A robot's wrist module screws onto this stud, and users exchange it by hand. Datum: the shoulder below the stud, z up.

- Below: spigot Ø57.92 × 15; at z 8, six M4 threads every 60° from 30° and a Ø4 pin at 0°.
- Module: its face comes to rest at z 42.3. A Ø45.92 spigot reaches down to z 36. Slots 3 mm deep run outward, at full width from radius 28, at 0°, 50°, 120°, 180°, 240° and 300°; they are 9 mm wide at z 42, with flanks at 30° to the axis.
- Its collar: M72 × 1.5 inside, z 35 to 44.
- Its switch presses on a flat at z 42, radius 26.5, 270°.
- Contact board: Ø44, underside at z 27, M2.5 screws on Ø38.5 at 90°, 215° and 325°; its plug hangs below within Ø32.

Loads: collar pull 9.5 to 14 kN, 120 Nm bending, 113 Nm twist. 150 a year.

The stud is turned from 6061-T6, its six teeth are milled, and it is anodised black against wear from repeated changes.

The teeth stand 3 mm high on a ring from Ø57 to Ø69. They bear on their flanks only, with 0.3 mm free at tips and face, so the collar's pull wedges out all play. Twist puts 113 / 0.0315 = 3.6 kN on the ring, 600 N a tooth. The flanks turn that into 3.6 × tan 30° = 2.1 kN of lift, well under 9.5 kN. The odd tooth at 50° lets the module on one way round.

The threaded rim is 6.5 mm high over a Ø63 waist; 14 kN shears it with 14,000 / (π × 63 × 6.5) = 11 MPa. A Ø46 bore centres the module and holds the board on a 6 mm ledge, open at Ø32 for the plug. The lower end is a Ø58 socket, Ø66 outside, bonded on, with countersunk screw holes and a pin hole.

CAD program (OpenSCAD, mm):

```openscad
// Coupling stud. Heights here are 79 mm more than the brief's: the shoulder below the stud lies at NOSE_TOP.

$fn = 96;
RING_FN = 192;
eps = 0.01;

FIT = 0.03;
LEAD_IN = 0.4;

SMALL_SCREW = 2.5;
LINK_D = 66;
SPIGOT_D = 58;
BAND_W = 16;
LINK_SCREW_CLEAR = 4.5;
LINK_ANGLES = [30 : 60 : 330];
LINK_DOWEL = 4;
LINK_DOWEL_AT = [0];
LINK_SINK_D = 9.7;
LINK_HOLE_DEPTH = 6;
NOSE_TOP = 79;
COUPLING_FACE = 121;
STUD_D = 63;
COLLAR_THREAD = 72;
COLLAR_THREAD_L = 6.5;
CENTRE_D = 46;
TEETH = [0, 50, 120, 180, 240, 300];   // one odd tooth sets the way round
TOOTH = [9, 3];                        // root width and height
TOOTH_RING = [57, 69];
TOOTH_FLANK = 30;
TOOTH_SLOT_END = 28;
CONTACT_BORE = 32;
CONTACT_DEPTH = 15;
CONTACT_LEDGE = 6;
CONTACT_HOLES_D = 38.5;
CONTACT_HOLES = [90, 215, 325];        // uneven, so that a board goes in one way only

CONTACT_Z = COUPLING_FACE - CONTACT_DEPTH;   // the face that the stud's contact board lies on
THREAD_Z = COUPLING_FACE - COLLAR_THREAD_L;

// A profile of [r, z] points; a third number chamfers that corner.
function broken(points) =
    let (n = len(points))
    [for (k = [0 : n - 1])
        let (p = points[k], a = [p[0], p[1]])
        each len(p) == 2 ? [p] :
            [for (q = [points[(k + n - 1) % n], points[(k + 1) % n]])
                let (b = [q[0], q[1]])
                a + (b - a) * p[2] / norm(b - a)]];

module turned(points) {
    rotate_extrude($fn = RING_FN) polygon(broken(points));
}

// Places round a link end, each looking outward.
module radial(z, d, angles) {
    for (a = angles)
        rotate([0, 0, a]) translate([d / 2, 0, z]) rotate([0, 90, 0]) children();
}

// A clearance hole with a countersink of 90 degrees.
module sunk(d, sink_d, depth) {
    r = d / 2;
    rotate_extrude()
        polygon([[0, 1], [sink_d / 2, 1], [sink_d / 2, 0], [r, r - sink_d / 2], [r, -depth], [0, -depth]]);
}

// The holes round a link's socket, for its screws and its dowel.
module socket_holes(z) {
    radial(z, LINK_D, LINK_ANGLES)
        sunk(LINK_SCREW_CLEAR, LINK_SINK_D, LINK_HOLE_DEPTH);
    radial(z, LINK_D, LINK_DOWEL_AT)
        translate([0, 0, -LINK_HOLE_DEPTH])
            cylinder(h = LINK_HOLE_DEPTH + 1, d = LINK_DOWEL + FIT);
}

module coupling_stud_body() {
    thread = COLLAR_THREAD / 2;
    band = NOSE_TOP + BAND_W;
    ledge = CONTACT_Z - CONTACT_LEDGE;
    turned([
        [SPIGOT_D / 2, NOSE_TOP, LEAD_IN],
        [LINK_D / 2, NOSE_TOP, LEAD_IN],
        [LINK_D / 2, band],
        [STUD_D / 2, band],
        [STUD_D / 2, THREAD_Z],
        [thread, THREAD_Z, 1],
        [thread, COUPLING_FACE, 1],
        [CENTRE_D / 2, COUPLING_FACE, 0.8],
        [CENTRE_D / 2, CONTACT_Z],
        [CONTACT_BORE / 2, CONTACT_Z, 0.3],
        [CONTACT_BORE / 2, ledge, 0.3],
        [SPIGOT_D / 2 - 3, ledge],
        [SPIGOT_D / 2 - 3, band],
        [SPIGOT_D / 2, band]
    ]);
}

// Tapered bars that run outward at each tooth, with a round inner end.
module tooth_bars(start) {
    over = 1;   // the flanks run on below the root and above the tip
    slope = tan(TOOTH_FLANK);
    for (a = TEETH)
        rotate([0, 0, a])
            hull()
                for (x = [start, start + 20])
                    translate([x, 0, COUPLING_FACE - over])
                        cylinder(h = TOOTH[1] + 2 * over,
                                 r1 = TOOTH[0] / 2 + over * slope,
                                 r2 = TOOTH[0] / 2 - (TOOTH[1] + over) * slope);
}

module teeth() {
    top = COUPLING_FACE + TOOTH[1];
    root = COUPLING_FACE - 0.5;   // sunk into the collar
    intersection() {
        turned([
            [TOOTH_RING[1] / 2, root],
            [TOOTH_RING[1] / 2, top, LEAD_IN],
            [TOOTH_RING[0] / 2, top, LEAD_IN],
            [TOOTH_RING[0] / 2, root]
        ]);
        tooth_bars(TOOTH_SLOT_END - 5);
    }
}

difference() {
    union() {
        coupling_stud_body();
        teeth();
    }
    socket_holes(NOSE_TOP + BAND_W / 2);
    for (a = CONTACT_HOLES)
        rotate([0, 0, a])
            translate([CONTACT_HOLES_D / 2, 0, CONTACT_Z - CONTACT_LEDGE - eps])
                cylinder(h = CONTACT_LEDGE + 2 * eps, d = SMALL_SCREW);
}
```
